The body is the cylinder and frame of a pneumatic gripper with two swinging jaws. From the bore's axis and the rear face, a piston for a 32 mm bore starts at 11 mm and strokes 24; its 12 mm rod moves a yoke, 49 wide and 16.8 thick, between 61 and 96.5, with an 8 mm half-round rib on each broad face. The jaws, 17 mm thick, pivot at 82.5, 30.5 to each side, in bushes of 7.63 mm with 8.8 mm flanges, and need 0.05 mm of side play. Air reaches 7 bar and a pivot load 2,600 N. The rear face takes 5/16-18 screws and 5 mm dowels on opposite diagonals of a 51 x 25 pattern, and two 1/4 inch cap screws pass through the broad face, 51 apart. Ports are 1/8 NPT, with a second pair, 10-32, in the rear face; magnetic switches need 4.8 mm slots, and their holders 4-40 screws. A 12 x 16 x 3 mm rod seal is held by a pressed-in retainer, 20.04 mm across and 2 thick. A front cover, 50 mm wide, takes four M3 screws on a 27 x 28 pattern. We make 800 a year, for a dry, dusty plant.

The body must seal air, guide a yoke and hold four bushes in line, so I make it in one piece, milled from 6061-T6 plate. Hard anodising gives the bore and guides a hard-wearing skin. It closes each gap by 0.025 mm, so the bore is cut at 32.025 and the jaw gap at 17.075. The seats of the bushes and of the seal retainer, and the dowel holes, are cut at their finished size and must be masked: coated, a bush's seat would close to 7.575 and squeeze the bush by 0.055 mm instead of 0.03.

The rear block is 66 mm wide, which leaves 1.9 mm outside the cap screws' counterbores. The head widens to 77 mm to carry the pivots. Each cheek has a reamed guide of 8.1 mm for the yoke's rib, and a shoulder that stops each bush's flange.

In the bore, the rear airway opens into a 33.3 mm undercut, and a cone beyond it leads the piston seal in. The seal therefore never crosses that hole's edge. Grooves at the rear take a retaining ring and the plug's seal. A lead-in along the whole nose helps the jaws between the cheeks.

The part in build123d (millimetres):

```python
"""Body."""

from collections import namedtuple
from math import radians, tan
from build123d import *

INCH = 25.4
Thread = namedtuple("Thread", "name d pitch drill")
MOUNT_THREAD = Thread("5/16-18 UNC", 7.94, INCH / 18, 6.6)
MANIFOLD_THREAD = Thread("10-32 UNF", 4.83, INCH / 32, 4.05)
HOLDER_THREAD = Thread("4-40 UNC", 2.84, INCH / 40, 2.25)
PORT_THREAD = Thread("1/8-27 NPT", 10.24, INCH / 27, 8.6)  # ASME B1.20.1, with its major diameter at the face
PORT_TAPER, PORT_MAKE_UP = 1 / 16, 6.9  # on the diameter; how far a tightened fitting goes in
M3 = Thread("M3", 3, 0.5, 2.5)
EDGE = 0.4  # broken edges
MOUTH = 0.3  # chamfer at the mouth of a hole
DRILL_POINT, REAM_STOCK, REAM_ROOM, REAM_SHORT = 140, 0.2, 0.7, 0.5  # a reamer stops short of a drill's point, or of a flat floor
COAT = 0.025  # the hard anodising closes a bore or a gap by so much
SIDES = (1, -1)
BLOCK_W, BLOCK_L, BLOCK_R = 66, 60.5, 1
HEAD_W, BODY_L = 77, 102.5
BELOW, ABOVE = 19.8, 21.5  # from the axis to the broad faces
SHOULDER_R, NECK_R = 4, 1
NOSE_CUT, NOSE_R = 3.2, 1.5
PIVOT_X, PIVOT_Y = 30.5, 82.5
JAW_HUB_T, JAW_PLAY = 17, 0.05  # over the jaw's thrust bosses; side play on the coated cheeks
GAP, GAP_FLOOR = JAW_HUB_T + JAW_PLAY + COAT, 59.5  # between the cheeks
GAP_LEAD = 0.8  # lead-in along the whole nose
MOUNT_X, MOUNT_Z, MOUNT_DEPTH = 25.5, 12.5, 13  # depths of threads and holes
MOUNT_HOLES = [(MOUNT_X, -MOUNT_Z), (-MOUNT_X, MOUNT_Z)]
DOWEL_HOLES = [(MOUNT_X, MOUNT_Z), (-MOUNT_X, -MOUNT_Z)]
DOWEL_D, DOWEL_DEPTH = 5, 6  # H7, for ISO 8734 dowels
BOLT_Y, BOLT_SINK_D, BOLT_SINK_DEPTH = 26.5, 11.2, 7  # for 1/4 inch cap screws, ASME B18.3
BOLT_THREAD_DEPTH = 16  # tapped from below
BORE, BORE_END = 32, 52.5  # H7 and Ra 0.3 when coated and polished
RECESS_D, RECESS_DEPTH = 33.3, 6.8  # depth
STOP_D, STOP_L = 32.6, 1  # a cone that stops the plug, and is wide enough for the piston seal to slip through
RELIEF_Y0, RELIEF_Y1 = 8.6, 11.4  # an undercut at the recess's diameter, into which the rear airways open
LEAD_L = 1.8  # the cone beyond it that leads the piston seal into the bore
GROOVE_D = 35.5  # for the N5000-131 ring, and for the plug seal
RING_Y, RING_GROOVE_W = 2.2, 1.4
PLUG_SEAL_Y = 4.5
PLUG_SEAL_W = 2.1
ROD_HOLE = 12.2
RETAINER_D = 20
RETAINER_T = 2
ROD_SEAL_D = 16
ROD_SEAL_W = 3.3
ROD_SEAL_Y = BORE_END + RETAINER_T
PORTS = [(11.3, 2.5), (42.6, -1.7)]  # y, z: open, close
PORT_THREAD_DEPTH, PORT_DEPTH = round(PORT_MAKE_UP + 2.5 * PORT_THREAD.pitch, 1), 11.5  # with the tap's lead; the drilled depth
AIRWAY_D = M3.drill
AIRWAYS = [((RELIEF_Y0 + RELIEF_Y1) / 2, PORTS[0][1]), (45.4, PORTS[1][1])]  # they open in the undercut and ahead of the wear ring
MANIFOLDS = [(-MOUNT_X, 0), (17.4, -MOUNT_Z)]  # x, z: open, close
MANIFOLD_THREAD_DEPTH, MANIFOLD_OVERRUN = 8, 2
RISER_X = 19  # joins the close manifold to the front airway
AIRWAY_PLUG_L, AIRWAY_PLUG_SUNK = 4, 0.2  # they shut the outer ends of the cross drillings
AIRWAY_THREAD_DEPTH = AIRWAY_PLUG_SUNK + AIRWAY_PLUG_L + 1.5 * M3.pitch
SWITCH_X, SWITCH_D, SWITCH_MOUTH = 8.6, 4.8, 3.2
SWITCH_Z = ABOVE - 2.5
SWITCH_L = 65
ENTRY_Y0, ENTRY_Y1 = 66, 92
HOLDER_X, HOLDER_Y, HOLDER_L, HOLDER_W, HOLDER_DEPTH = 27.5, 68, 18, 8, 0.7
HOLDER_THREAD_DEPTH = 5
PLUG_END = 8
DRIVER_H = 16.8
RIB_R, RIB_PLAY = 4, 0.1  # a half-round rib on each face runs in a guide of the cheek, and takes the side force when one jaw touches first
GUIDE_D, GUIDE_Z, GUIDE_END = 2 * RIB_R + RIB_PLAY, DRIVER_H / 2 + 0.05, GAP_FLOOR + REAM_SHORT
BUSH_D = 7.6
FLANGE_T = 1
FLANGE_SEAT = 9.2
FLANGE_Z = BELOW - 0.1  # from the axis to each flange's outer face
COVER_W = 50
COVER_MID = (ABOVE - BELOW) / 2
COVER_SCREWS = [(x * 13.5, COVER_MID + z * 14) for x in SIDES for z in SIDES]  # centred on the cover, so that it fits either way round
COVER_THREAD_DEPTH = 7.5


def drill_depth(thread, depth):
    """A blind thread is drilled two pitches deeper."""
    return round(depth + 2 * thread.pitch, 1)


def drilled_hole(d, depth):
    Hole(d / 2, depth)
    with Locations((0, 0, -depth)):
        Cone(0, d / 2, d / 2 / tan(radians(DRILL_POINT / 2)), align=(Align.CENTER, Align.CENTER, Align.MAX), mode=Mode.SUBTRACT)


def tapped_hole(thread, depth, drilled=None):
    CounterSinkHole(thread.d / 2, thread.d / 2 + MOUTH, depth, 90)
    drilled_hole(thread.drill, drilled or drill_depth(thread, depth))


def reamed_hole(d, depth):
    CounterSinkHole(d / 2, d / 2 + MOUTH, depth, 90)
    drilled_hole(d - REAM_STOCK, depth + REAM_ROOM)


def facing(normal, *points):
    """Places on a face that looks along normal."""
    return Locations(*[Plane(point, z_dir=normal) for point in points])


def nearest(sketch, point):
    return sketch.vertices().sort_by_distance(tuple(point))[0]


def body_outline():
    half = [(BLOCK_W / 2, 0, BLOCK_R), (BLOCK_W / 2, BLOCK_L, NECK_R), (HEAD_W / 2, BLOCK_L, SHOULDER_R),
            (HEAD_W / 2, BODY_L - NOSE_CUT, NOSE_R), (COVER_W / 2, BODY_L, 0)]
    corners = half + [(-x, y, r) for x, y, r in reversed(half)]
    with BuildSketch(mode=Mode.PRIVATE) as plan:
        Polygon(*[(x, y) for x, y, _ in corners], align=None)
        for x, y, r in corners:
            if r:
                fillet(nearest(plan, (x, y)), r)
    return plan.sketch


def cylinder_wall():
    """(radius, y) from the rear face to the bore's floor, without the grooves."""
    recess, stop, bore = RECESS_D / 2, STOP_D / 2, (BORE + COAT) / 2
    return [(recess + MOUTH, 0), (recess, MOUTH), (recess, RECESS_DEPTH), (stop, RECESS_DEPTH + STOP_L), (stop, PLUG_END),
            (recess, RELIEF_Y0), (recess, RELIEF_Y1), (bore, RELIEF_Y1 + LEAD_L), (bore, BORE_END)]


def seal_pocket():
    """(radius, y) from the bore's floor to the rod hole: the retainer's seat and the rod seal's pocket."""
    seat, cup = RETAINER_D / 2, ROD_SEAL_D / 2
    return [(seat + MOUTH, BORE_END), (seat, BORE_END + MOUTH), (seat, ROD_SEAL_Y), (cup + MOUTH, ROD_SEAL_Y), (cup, ROD_SEAL_Y + MOUTH),
            (cup, ROD_SEAL_Y + ROD_SEAL_W), (ROD_HOLE / 2 + MOUTH, ROD_SEAL_Y + ROD_SEAL_W), (ROD_HOLE / 2, ROD_SEAL_Y + ROD_SEAL_W + MOUTH)]


def nose_line():
    """(x, y) along the front of the cheeks, from left to right."""
    half = [(COVER_W / 2, BODY_L), (HEAD_W / 2, BODY_L - NOSE_CUT)]
    return [(-x, y) for x, y in reversed(half)] + half


def gap_flare():
    """Section of the gap's lead-in, from the nose's face."""
    with BuildSketch(mode=Mode.PRIVATE) as flare:
        Polygon((-GAP_LEAD, -GAP / 2), (GAP_LEAD, -GAP / 2 - 2 * GAP_LEAD), (GAP_LEAD, GAP / 2 + 2 * GAP_LEAD), (-GAP_LEAD, GAP / 2), align=None)
    return flare.face()


top, bottom, side = Plane.XY.offset(ABOVE), Plane.XY.offset(-BELOW), BLOCK_W / 2
with BuildPart() as body:
    with BuildSketch(bottom):
        add(body_outline())
    extrude(amount=BELOW + ABOVE)
    rims = body.edges().group_by(Axis.Z)[0] + body.edges().group_by(Axis.Z)[-1]
    chamfer([edge for edge in rims if edge.center().Y < BODY_L - EDGE], EDGE)

    # Jaw gap with its lead-in, and the driver's guides
    with Locations((0, GAP_FLOOR)):
        Box(2 * HEAD_W, BODY_L, GAP, align=(Align.CENTER, Align.MIN, Align.CENTER), mode=Mode.SUBTRACT)
    flares = [Plane.YZ.offset(x) * Pos(y, 0) * gap_flare() for x, y in nose_line()]
    loft(flares, ruled=True, mode=Mode.SUBTRACT)
    with facing((0, 1, 0), *[(0, BODY_L, z * GUIDE_Z) for z in SIDES]):
        CounterSinkHole(GUIDE_D / 2, GUIDE_D / 2 + GAP_LEAD, BODY_L - GUIDE_END, 90)
        Hole((GUIDE_D - REAM_STOCK) / 2, BODY_L - GAP_FLOOR)
    with facing((0, 1, 0), *[(x, BODY_L, z) for x, z in COVER_SCREWS]):
        tapped_hole(M3, COVER_THREAD_DEPTH)

    # Pivot bores, with a shoulder for each bush's flange
    for face, way in ((ABOVE, 1), (BELOW, -1)):
        with facing((0, 0, way), *[(x * PIVOT_X, PIVOT_Y, way * face) for x in SIDES]):
            Hole(FLANGE_SEAT / 2, face - FLANGE_Z + FLANGE_T)
        with facing((0, 0, way), *[(x * PIVOT_X, PIVOT_Y, way * (FLANGE_Z - FLANGE_T)) for x in SIDES]):
            CounterSinkHole(BUSH_D / 2, BUSH_D / 2 + MOUTH, face, 90)

    # Cylinder, and the grooves for the retaining ring and the plug seal
    with BuildSketch():
        with BuildLine():
            Polyline((0, 0), *cylinder_wall(), *seal_pocket(), (ROD_HOLE / 2, GAP_FLOOR), (0, GAP_FLOOR), close=True)
        make_face()
    revolve(axis=Axis.Y, mode=Mode.SUBTRACT)
    for start, width in ((RING_Y, RING_GROOVE_W), (PLUG_SEAL_Y, PLUG_SEAL_W)):
        with facing((0, 1, 0), (0, start + width / 2, 0)):
            Cylinder(GROOVE_D / 2, width, mode=Mode.SUBTRACT)

    # Mounting holes
    with facing((0, -1, 0), *[(x, 0, z) for x, z in MOUNT_HOLES]):
        tapped_hole(MOUNT_THREAD, MOUNT_DEPTH)
    with facing((0, -1, 0), *[(x, 0, z) for x, z in DOWEL_HOLES]):
        reamed_hole(DOWEL_D, DOWEL_DEPTH)
    with facing((0, 0, 1), *[(x * MOUNT_X, BOLT_Y, ABOVE) for x in SIDES]):
        Hole(BOLT_SINK_D / 2, BOLT_SINK_DEPTH)
    with facing((0, 0, -1), *[(x * MOUNT_X, BOLT_Y, -BELOW) for x in SIDES]):
        tapped_hole(MOUNT_THREAD, BOLT_THREAD_DEPTH, BELOW + ABOVE)

    # Ports, manifold ports and the drillings between them
    with facing((1, 0, 0), *[(side, y, z) for y, z in PORTS]):
        Cone((PORT_THREAD.d - PORT_TAPER * PORT_THREAD_DEPTH) / 2, PORT_THREAD.d / 2, PORT_THREAD_DEPTH,
             align=(Align.CENTER, Align.CENTER, Align.MAX), mode=Mode.SUBTRACT)
        CounterSinkHole(PORT_THREAD.drill / 2, PORT_THREAD.d / 2 + MOUTH, PORT_DEPTH, 90)
    with facing((1, 0, 0), *[(side, y, z) for y, z in AIRWAYS]):
        Hole(AIRWAY_D / 2, side - BORE / 2 + 1)
    for (x, z), (y, _) in zip(MANIFOLDS, AIRWAYS):
        with facing((0, -1, 0), (x, 0, z)):
            tapped_hole(MANIFOLD_THREAD, MANIFOLD_THREAD_DEPTH, y + MANIFOLD_OVERRUN)
    with facing((-1, 0, 0), (-side, AIRWAYS[0][0], 0)):
        tapped_hole(M3, AIRWAY_THREAD_DEPTH, side - BORE / 2 + 1)
    with facing((0, 0, -1), (RISER_X, AIRWAYS[1][0], -BELOW)):
        tapped_hole(M3, AIRWAY_THREAD_DEPTH, BELOW + AIRWAYS[1][1])

    # Switch slots
    with facing((0, -1, 0), *[(x * SWITCH_X, 0, SWITCH_Z) for x in SIDES]):
        Hole(SWITCH_D / 2, SWITCH_L)
    with BuildSketch(top):
        with Locations(*[(x * SWITCH_X, ENTRY_Y0 / 2) for x in SIDES]):
            Rectangle(SWITCH_MOUTH, ENTRY_Y0)
    extrude(amount=SWITCH_Z - ABOVE, mode=Mode.SUBTRACT)
    with BuildSketch(top):
        with Locations(*[(x * SWITCH_X, (ENTRY_Y0 + ENTRY_Y1) / 2) for x in SIDES]):
            SlotCenterToCenter(ENTRY_Y1 - ENTRY_Y0, SWITCH_D, rotation=90)
    extrude(amount=SWITCH_Z - SWITCH_D / 2 - ABOVE, mode=Mode.SUBTRACT)

    # Pockets for switch holders
    with BuildSketch(top):
        with Locations(*[(x * HOLDER_X, HOLDER_Y) for x in SIDES]):
            SlotOverall(HOLDER_L, HOLDER_W)
    extrude(amount=-HOLDER_DEPTH, mode=Mode.SUBTRACT)
    with facing((0, 0, 1), *[(x * HOLDER_X, HOLDER_Y, ABOVE - HOLDER_DEPTH) for x in SIDES]):
        Hole(HOLDER_THREAD.d / 2, HOLDER_THREAD_DEPTH)
        drilled_hole(HOLDER_THREAD.drill, drill_depth(HOLDER_THREAD, HOLDER_THREAD_DEPTH))

result = body.part
```
